Design the coil former for one stator tooth of a 400 V servo motor. Z runs out along the tooth from the motor's axis; Y runs rearward from the middle of the 32 mm stack.

- Tooth: 10 wide, shoe face at Z 18, tip at 26.98.
- Yoke: flat at Z 25.5, with a seat 10.15 wide for the tip, its floor at Z 27. Six teeth with coils, joined as a star, enter it together, moving forward; the former must guide the tips in and stop them flush with the yoke's rear face.
- Neighbouring coils lie beyond planes at 30° either side of the tooth.
- Wire: 430 turns of 0.224, up to about 130 °C.
- Insulating film 0.25 thick laps both flanges by 3 on each long side.
- Circuit board: front face at Y 28.8, to be carried here; two solder pins, 1 mm across and 8 long, at X ±3.5 and Z 25.85.

Yearly need: 36,000.

Thin walls, pin holes and guides in one piece call for injection moulding. PBT with 30% glass, grade V0, insulates and stands the heat.

The tube has walls of 0.8 to 1.0 mm, because its bore is drafted and its ends are roofed, and at least 0.1 play each side of the tooth. Flanges up to 1.15 thick leave 5 mm for the wire. The inner flange is 20 wide and the outer 27.3, which follows the slot as it widens. That gives about 29 mm² a side, of which 430 turns fill 58% with copper, so the wire must be laid in layers. The window opens by 0.6° to both sides for the mould's slides. Recesses 0.2 deep take the film.

In front, a prow 6 mm long narrows from 10 to 7 and finds the yoke's seat before the tooth does. At the rear, two ribs beside the tooth overlap the yoke's face by almost 2 mm and stop the star flush to within 0.3 mm, the tooth's end play in the tube. A bar holds the pins, and a stand-off carries the board at Y 28.8.

The model, in build123d:

```python
"""Bobbin. Z runs out along the tooth from the inner flange's face, 18.1 from the motor's axis; Y runs toward the rear from the middle of the stack."""

from math import radians, tan
from build123d import *

SHEET = 0.5
SHEETS = 64
STACK = SHEET * SHEETS
TOOTH_W = 10
SHOE_FLAT = 18
YOKE_FLAT = 25.5
TOOTH_TIP = 27
TIP_PLAY = 0.02  # between the tooth's tip and the floor of its seat in the yoke
BOBBIN_PLAY, BOBBIN_END_PLAY, BOBBIN_WALL, BOBBIN_CHEEK, BOBBIN_DRAFT = 0.1, 0.3, 0.9, 1.15, 0.6
BOBBIN_H = YOKE_FLAT - SHOE_FLAT - 2 * BOBBIN_PLAY
INNER_CHEEK, OUTER_CHEEK = (20, STACK + 12, 4.8), (27.3, STACK + 18.5, 8.4)  # width, length, corner radius
NOSE_L, NOSE_TIP_W, STOP_RIB_X, STOP_RIB_T = 6, 7, 5.9, 1
BAR_W, BAR_H, STANDOFF_W = 13, 3.2, 2.4
BAR_FROM, PIN_FROM, BAR_TO, BOARD_SEAT = (STACK / 2 + beyond for beyond in (7, 7.8, 11.3, 12.8))
PIN_D = 1
PIN_PITCH = 7
PIN_FIT = 0.01
PIN_Z = BOBBIN_H - BOBBIN_CHEEK + BAR_H / 2
LINER_LAP = 3
REBATE = 0.2


def slope(angle):
    return tan(radians(angle))


def outline(*corners, on=Plane.XZ):
    """A closed outline; a corner's third number is its radius. On Plane.XZ its corners are (x, z)."""
    with BuildSketch() as sketch:
        Polygon(*[c[:2] for c in corners], align=None)
        for corner in corners:
            if len(corner) > 2:
                fillet(sketch.vertices().sort_by_distance((*corner[:2], 0))[0], corner[2])
    return on * sketch.sketch


TUBE_X, TUBE_Y = TOOTH_W / 2 + BOBBIN_PLAY + BOBBIN_WALL, STACK / 2 + BOBBIN_END_PLAY + BOBBIN_WALL


def bobbin_tube():
    """What the wire lies on; its ends are roofed for the draft of the mould's slides."""
    roof = TUBE_Y + TUBE_X * slope(1)
    return outline((0, roof), (-TUBE_X, TUBE_Y, 0.8), (-TUBE_X, -TUBE_Y, 0.8), (0, -roof), (TUBE_X, -TUBE_Y, 0.8), (TUBE_X, TUBE_Y, 0.8), on=Plane.XY)


def bobbin_window(reach):
    """The winding window's section, which opens toward both sides by its draft."""
    low, high, draft = BOBBIN_CHEEK, BOBBIN_H - BOBBIN_CHEEK, reach * slope(BOBBIN_DRAFT)
    return outline((0, low), (reach, low - draft), (reach, high + draft), (0, high), (-reach, high + draft), (-reach, low - draft))


def bobbin_nose():
    """A prow in line with the tooth's tip, which leads it into its seat in the yoke."""
    root, rise = -STACK / 2 - BOBBIN_END_PLAY - 0.1, TOOTH_TIP - TIP_PLAY - YOKE_FLAT + BOBBIN_PLAY
    half = [(TOOTH_W / 2, root), (TOOTH_W / 2, root - 1), (NOSE_TIP_W / 2, root - NOSE_L)]
    with BuildPart() as nose:
        extrude(outline(*half, *[(-x, y) for x, y in half[::-1]], on=Plane.XY), rise, dir=(0, 0, 1))
        extrude(outline((root + 1, 0), (root + 1, rise), (root - 1, rise), (root - NOSE_L, 0), on=Plane.YZ), TOOTH_W, both=True, mode=Mode.INTERSECT)
    return nose.part


with BuildPart() as bobbin:
    with BuildSketch():
        RectangleRounded(*INNER_CHEEK)
    extrude(amount=BOBBIN_CHEEK)
    with BuildSketch(Plane.XY.offset(BOBBIN_H - BOBBIN_CHEEK)):
        RectangleRounded(*OUTER_CHEEK)
    extrude(amount=BOBBIN_CHEEK)
    with BuildSketch(Plane.XY.offset(BOBBIN_H - BOBBIN_CHEEK)):  # terminal bar, and the stand-off that the board rests on
        with Locations((0, BAR_FROM)):
            RectangleRounded(BAR_W, BAR_TO - BAR_FROM, 0.5, align=(Align.CENTER, Align.MIN))
            RectangleRounded(STANDOFF_W, BOARD_SEAT - BAR_FROM, 0.3, align=(Align.CENTER, Align.MIN))
        with GridLocations(2 * STOP_RIB_X, 0, 2, 1), Locations((0, STACK / 2)):  # these ribs stop on the yoke's face and set the star's depth
            Rectangle(STOP_RIB_T, BAR_FROM + 1 - STACK / 2, align=(Align.CENTER, Align.MIN))
    extrude(amount=BAR_H)
    with Locations((0, 0, BOBBIN_H)):
        add(bobbin_nose())
    for cheek, z in ((INNER_CHEEK, 0), (OUTER_CHEEK, BOBBIN_H)):  # rebates for the liners
        with Locations((cheek[0] / 2, 0, z), (-cheek[0] / 2, 0, z)):
            Box(2 * (LINER_LAP + 0.3), cheek[1], 2 * REBATE, mode=Mode.SUBTRACT)
    extrude(bobbin_window(OUTER_CHEEK[0] / 2 + 0.5), BOARD_SEAT + 1, both=True, mode=Mode.SUBTRACT)
    extrude(bobbin_tube(), BOBBIN_H, dir=(0, 0, 1))
    with BuildSketch(Plane.XY.offset(BOBBIN_H)):
        Rectangle(TOOTH_W + 2 * BOBBIN_PLAY, STACK + 2 * BOBBIN_END_PLAY)
    extrude(amount=BOBBIN_H, dir=(0, 0, -1), taper=-BOBBIN_DRAFT, mode=Mode.SUBTRACT)
    with Locations(Plane((0, BAR_TO, PIN_Z), x_dir=(1, 0, 0), z_dir=(0, 1, 0))), GridLocations(PIN_PITCH, 0, 2, 1):
        Hole((PIN_D - PIN_FIT) / 2, BAR_TO - PIN_FROM)

result = bobbin.part
```
